Pleated covers keep ceramic dust off a robot's rails, and at each end of the beam something has to hold the cover's outer flange and close the gap below it. Heights count from the beam's top, widths from its middle. The beam's end is a flat face 640 mm wide, with three M6 threads 40 mm down, at 0 and ±200. The flange is 670 mm wide, reaches up to 116 mm, and has four M6 threads at a height of 102, at ±200 and ±290. Both faces lie in one plane. A stretched cover pulls with about 100 N. Fitters remove this part to reach the rails. We need 80 a year.

Since beam and flange share a plane, a flat sheet closes the end and holds the cover at once. I cut it from 3 mm S235 with the laser, and no bend is needed.

It is 670 mm wide and reaches 116 mm up, flush with the flange, so no slit stays open for dust. Downward it ends 54 mm below the beam's top, 14 mm past the lower screws. All seven holes are 6.6 mm, which lets the cover be lined up before tightening.

The cover pulls 102 mm above the edge where the sheet leaves the beam. 100 N there bends a 3 mm sheet of this width by 0.1 mm, with about 10 MPa, so folded edges would add nothing. Corners have 5 mm radii and the outer edges are broken by 0.5 mm, as fitters handle this piece whenever they go to the rails.

The part in CadQuery (millimetres):

```python
"""End frame."""

import cadquery as cq

CLEAR = {3: 3.4, 4: 4.5, 5: 5.5, 6: 6.6, 8: 9, 10: 11, 12: 13.5, 16: 17.5, 20: 22}
EDGE_BREAK = 0.5  # ground off the cut edges that a hand meets
SHEET = 3

BEAM_UNDER = 1595
BEAM_DEPTH = 195
BEAM_TOP = BEAM_UNDER + BEAM_DEPTH
FRAME_XS, FRAME_DROP = (-200, 0, 200), 40
BELLOWS_X = 338
FRAME_TOP = 1906
FLANGE_TAPS = [(side * x, FRAME_TOP - 14) for side in (-1, 1) for x in (200, 290)]


def flange_holes(level):
    """For the screws of a bellows' flange, in a frame whose origin lies at that height."""
    return [(x, z - level) for x, z in FLANGE_TAPS]


height = FRAME_TOP - BEAM_TOP
bottom = -FRAME_DROP - 14

result = (
    cq.Workplane("XY")
    .moveTo(0, (bottom + height) / 2)
    .rect(2 * (BELLOWS_X - 3), height - bottom)
    .extrude(SHEET)
    .edges("|Z")
    .fillet(5)
    .faces("|Z")
    .edges()
    .chamfer(EDGE_BREAK)
    .faces(">Z")
    .workplane(origin=(0, 0, 0))
    .pushPoints([(x, -FRAME_DROP) for x in FRAME_XS] + flange_holes(BEAM_TOP))
    .hole(CLEAR[6])
)
```
